A 300 kg press cylinder is lifted lying down, by an eye at its front and a pair of lugs on its motor cowl. Design the lug.

- About half the weight hangs on the pair: 300 x 9.81 / 4 = 740 N on each, straight up.
- The cowl's side is flat, with a T-slot along it 44 mm above the axis. The slot's mouth is 6.2 mm wide and takes M6 nuts.
- The cowl's roof is 100 mm above the axis. The shackle's pin must pass above it.
- A second T-slot lies 44 mm below the axis and isn't needed here.
- The lug stays on in service, indoors.
- 80 a year, for left and right sides alike.

The load pulls across the slot, so the slot's edges hold the screws directly and friction isn't needed. Two M6 screws, 46 mm apart, keep the lug from tipping.

A flat plate does the rest. It is laser cut from 4 mm S355, and as it is symmetrical, one shape fits both sides. The 22 mm eye sits 68 mm above the screws, 112 above the axis. Its lower edge is then 1 mm above the roof, so the shackle's pin passes over it.

Beside the eye the plate is 50 mm wide, which leaves 28 x 4 = 112 mm² and 6.6 MPa. Strength is no issue; the thickness gives stiffness against a sideways knock. The plate widens to 84 mm at the foot, where the screws are, and its corners are rounded to 4 mm for the hands.

CAD program (build123d, mm):

```python
"""Lifting lug. The origin is midway between the screws, 44 mm above the cylinder's axis, on the face that lies on the cowl; y is up."""

from build123d import *

CLEAR = {3: 3.4, 4: 4.5, 5: 5.5, 6: 6.6, 8: 9, 10: 11, 12: 13.5}
LUG_T = 4
LUG_FOOT = 84
LUG_TOP = 42
LUG_BELOW = 12
LUG_ABOVE = 87
LUG_EYE, LUG_EYE_AT, LUG_SPAN, LUG_SCREW, LUG_CORNER = 22, 68, 46, (6, 12), 4

with BuildPart() as lug:
    with BuildSketch() as plate:
        Polygon((-LUG_FOOT / 2, -LUG_BELOW), (LUG_FOOT / 2, -LUG_BELOW), (LUG_TOP / 2, LUG_ABOVE), (-LUG_TOP / 2, LUG_ABOVE), align=None)
        fillet(plate.vertices(), LUG_CORNER)
        with Locations((0, LUG_EYE_AT)):
            Circle(LUG_EYE / 2, mode=Mode.SUBTRACT)
        with GridLocations(LUG_SPAN, 0, 2, 1):
            Circle(CLEAR[LUG_SCREW[0]] / 2, mode=Mode.SUBTRACT)
    extrude(amount=LUG_T)

result = lug.part
```
